- Valve piston of a trumpet; it switches a loop of tube into the air path when pressed 16 mm down.
- Runs in a honed brass bore of 17.02 mm. Only an oil film seals it, at 0.2 bar.
- Casing ports, 11.7 mm across, with heights from the lowest port's axis and bearings seen from above:
  - inlet/outlet A: 0 mm, 120°
  - inlet/outlet B: 9.5 mm, 0°, its axis shifted 1.5 mm towards 90°
  - loop: 0 and 19 mm, both at 225°
- Up: A joins B. Down: A joins the lower loop port, and B the upper one.
- A tube with an 11.5 mm bore and 12.5 mm outside is fixed on top, concentric, with its foot 43 mm above the lowest port's axis when the piston is up; other parts stop the piston turning.
- Finger and return spring move its mass at speed, so weight counts.
- The shop bends tube no tighter than R20.
- 20 a year, in saliva and oil.

Three passages have to cross a 17 mm cylinder at the full 11.7 mm bore. Bent liners would need far less than a 20 mm radius, so the piston is one piece of nickel silver, which resists saliva and runs well in brass. It is turned, drilled, ball-milled, ground and lapped to 17.00 mm, which leaves 0.02 mm of play.

Each passage is two straight holes that meet in a rounded knee. The knees lie 2.5, 17.5 and 32.5 mm above the lowest port's axis with the piston up. The middle knee is moved 1.6 mm sideways.

The two mouths that serve port B slant and are 15.0 mm tall. Each is set 0.2 mm off the port's centre, so they lie 16.4 mm apart and keep a sealing land of 1.4 mm.

To save weight, the foot is hollowed 1.2 mm deep and the top 2 mm. An 11.4 mm stub, 2.5 mm high, centres the tube above.

CAD program (FreeCAD, mm):

```python
"""First piston, drawn in its raised place. Its axis is z, the lowest port's axis lies at z = 36, and bearings run counterclockwise from x, seen from above."""

from math import sqrt
import FreeCAD as App
import Part
from FreeCAD import Vector

BORE = 11.7  # medium-large trumpet bore
EDGE = 0.2  # broken edge
STROKE = 16
PISTON_D = 17
LOW_Z, LOOP_GAP = 36, 19  # lower tube of each loop, and from there to the upper one
MID_Z = LOW_Z + LOOP_GAP / 2
SLIDE_TURN, SIDE_TURN, SECOND_WAY = 45, 60, 254
PORTS = {  # bearings of the low port, the middle port and the two loop ports
    1: (180 - SIDE_TURN, 0, 180 + SLIDE_TURN), 2: (0, 180, SECOND_WAY), 3: (180, -SIDE_TURN, SLIDE_TURN)}
CROSS_Y = 1.5  # a port at 0° or 180°, here port B, has its axis shifted this far towards 90°
PISTON_FOOT = 28
PISTON_TOP = 79
STUB_H = 2.5
FOOT_BORE, FOOT_DEPTH, STUB_BORE, STUB_DEPTH = 15.5, 1.2, 10.5, 2  # both ends are hollowed as far as the passages allow
KNEES = {  # where the two holes of each passage meet: open, lower loop, upper loop
    1: ((0, 0, 38.5), (-1.5, -0.5, 53.5), (0, 0, 68.5)),
    2: ((1, 0.5, 38), (1.5, -0.5, 54), (0.5, 0.5, 69)),
    3: ((-0.5, 0.5, 38), (-0.5, 1.5, 53.5), (0, 0, 68.5))}
MOUTH_SPREAD = 0.2  # the two tall, slanted mouths for the middle port each lie this far off it, which leaves a land between them
BARREL_BORE = 11.5


def half_section(*corners):
    """Half the section of a turned piece. A corner is (diameter, z)."""
    points = [Vector(d / 2, 0, z) for d, z in corners]
    return Part.Face(Part.makePolygon(points + points[:1]))


def casing_ports(n):
    """Places inside the casing, each with x pointing out through its port."""
    low, middle, loop = PORTS[n]
    ports = (low, LOW_Z), (middle, MID_Z), (loop, LOW_Z), (loop, LOW_Z + LOOP_GAP)
    return [
        App.Placement(Vector(0, CROSS_Y if bearing in (0, 180) else 0, z), App.Rotation(Vector(0, 0, 1), bearing))
        for bearing, z in ports]


def port_mouth(port, d):
    """Where a port's axis crosses the diameter d."""
    y = port.Base.y
    return port.multVec(Vector(sqrt(d ** 2 / 4 - y ** 2), 0, 0))


def passages(n):
    """(mouth, knee, mouth) of a piston's passages. The lowest is in line when it is up, the other two when it is down."""
    low, middle, loop_low, loop_high = [port_mouth(port, PISTON_D) for port in casing_ports(n)]
    down, spread = Vector(0, 0, STROKE), Vector(0, 0, MOUTH_SPREAD)
    mouths = (low, middle - spread), (low + down, loop_low + down), (middle + down + spread, loop_high + down)
    return [(a, Vector(*knee), b) for (a, b), knee in zip(mouths, KNEES[n])]


n = 1

stub, foot, top = BARREL_BORE - 0.1, PISTON_FOOT + FOOT_DEPTH, PISTON_TOP - STUB_DEPTH
piston = half_section(
    (0, foot), (FOOT_BORE, foot), (FOOT_BORE, PISTON_FOOT), (PISTON_D - 0.8, PISTON_FOOT), (PISTON_D, PISTON_FOOT + 0.4),
    (PISTON_D, PISTON_TOP - EDGE), (PISTON_D - 2 * EDGE, PISTON_TOP), (stub, PISTON_TOP),
    (stub, PISTON_TOP + STUB_H), (STUB_BORE, PISTON_TOP + STUB_H), (STUB_BORE, top), (0, top),
).revolve(Vector(0, 0, 0), Vector(0, 0, 1), 360)

for a, knee, b in passages(n):
    start, end = a * 2 - knee, b * 2 - knee
    line = Part.makePolygon([start, knee, end])
    profile = Part.Wire(Part.makeCircle(BORE / 2, start, knee - a))
    passage = line.makePipeShell([profile], True, False, 2)  # solid, not Frenet, round corner
    piston = piston.cut(passage)

result = piston
Part.show(result)
```
